Job: bring current from a soldered lead to a brush inside a 3 V motor, and hold that brush. Up to 1.6 A flows when the motor stalls.

Seen along the shaft, with the axis as datum: the brush is a bronze leaf, 0.1 thick and 2.1 wide, standing upright with its outer face 2.6 to the side. It has a 0.82 hole 5.65 below the axis. The commutator pushes it outward with 0.2 N at axis height, so back it up to about 4.6 below. A plastic holder grips your part from both sides and will be made to suit it. The motor's flat is 7.5 below the axis; you leave the motor just under it, and everything, solder included, stays within 3 of it. The lead is 26 AWG, with a 0.5 core. Two per motor, so 4,000,000 a year, and no loose rivets.

Brass C260 bends, stakes and solders well, and four million a year suit a progressive die. The strip is 2.1 wide, like the brush, and 0.35 thick, tinned for the lead-free joint. At the solder eye, its narrowest place, 1.1 × 0.35 carries 1.6 A at 4.2 A/mm².

The upright leg reaches to 4.6 below the axis and backs the leaf. A peg, 0.8 across, is half-sheared from the strip itself, passes through the leaf's hole and is upset to a head 1 across and 0.07 high. That saves a rivet.

Below, the strip turns outward with an inner radius of 0.35 and runs just under the flat. Its end slopes down by 30°, which brings the eye away from the motor's side and gives the iron access. The eye has a 1 mm hole for the lead's core and a round end.

The part in CadQuery (millimetres):

```python
"""Terminal."""

from math import cos, radians, sin, tan
import cadquery as cq

FRAME_FLATS = 15
STEM_W = 5
STRIP_W, TERMINAL_T, TERMINAL_R, TERMINAL_TOP = 2.1, 0.35, 0.35, -4.6
TAG_BEND, TAG_L, TAG_ANGLE, TAG_HOLE = 4.9, 3, 30, 1
PEG_Y = -5.65
PEG_D = 0.8
PEG_HEAD = 1
PEG_HEAD_H = 0.07
BRUSH_T = 0.1
PEG_SHEAR = BRUSH_T + PEG_HEAD_H * (PEG_HEAD / PEG_D) ** 2
FOOT_Y = -(FRAME_FLATS + TERMINAL_T) / 2


def polar(radius, angle):
    return radius * cos(radians(angle)), radius * sin(radians(angle))


knee = cq.Vector(TAG_BEND, FOOT_Y)
TAG_EYE = knee + cq.Vector(*polar(TAG_L - STRIP_W / 2, -TAG_ANGLE))

inner = STEM_W / 2 + BRUSH_T
outer = inner + TERMINAL_T
foot_top = FOOT_Y + TERMINAL_T / 2
foot_bottom = FOOT_Y - TERMINAL_T / 2
miter = TERMINAL_T / 2 * tan(radians(TAG_ANGLE / 2))
tag_end = knee + cq.Vector(*polar(TAG_L, -TAG_ANGLE))
half_t = cq.Vector(*polar(TERMINAL_T / 2, 90 - TAG_ANGLE))

# bent strip seen on edge
near = cq.selectors.NearestToPointSelector
terminal = (
    cq.Workplane("XY")
    .polyline(
        [
            (inner, TERMINAL_TOP),
            (inner, foot_bottom),
            (TAG_BEND - miter, foot_bottom),
            (tag_end - half_t).toTuple()[:2],
            (tag_end + half_t).toTuple()[:2],
            (TAG_BEND + miter, foot_top),
            (outer, foot_top),
            (outer, TERMINAL_TOP),
        ]
    )
    .close()
    .extrude(STRIP_W / 2, both=True)
    .edges("|Z")
    .edges(near((outer, foot_top, 0)) + near((TAG_BEND - miter, foot_bottom, 0)))
    .fillet(TERMINAL_R)
    .edges("|Z")
    .edges(near((inner, foot_bottom, 0)) + near((TAG_BEND + miter, foot_top, 0)))
    .fillet(TERMINAL_R + TERMINAL_T)
)

# rounded tag end with its eye
eye = cq.Plane(
    origin=TAG_EYE,
    xDir=cq.Vector(*polar(1, -TAG_ANGLE)),
    normal=cq.Vector(*polar(1, 90 - TAG_ANGLE)),
)
tag_round = cq.Workplane(eye).circle(STRIP_W / 2).extrude(TERMINAL_T, both=True)
tag_waste = (
    cq.Workplane(eye)
    .moveTo(STRIP_W / 2, 0)
    .rect(STRIP_W, 2 * STRIP_W)
    .extrude(TERMINAL_T, both=True)
    .cut(tag_round)
)
tag_hole = cq.Workplane(eye).circle(TAG_HOLE / 2).extrude(TERMINAL_T, both=True)
terminal = terminal.cut(tag_waste).cut(tag_hole)

# half-sheared peg, upset over the brush
pocket = cq.Workplane("YZ", origin=(outer, PEG_Y, 0)).circle(PEG_D / 2).extrude(-PEG_SHEAR)
peg = cq.Workplane("YZ", origin=(inner, PEG_Y, 0)).circle(PEG_D / 2).extrude(-BRUSH_T)
head = cq.Workplane("YZ", origin=(STEM_W / 2, PEG_Y, 0)).circle(PEG_HEAD / 2).extrude(-PEG_HEAD_H)

result = terminal.cut(pocket).union(peg).union(head)
```
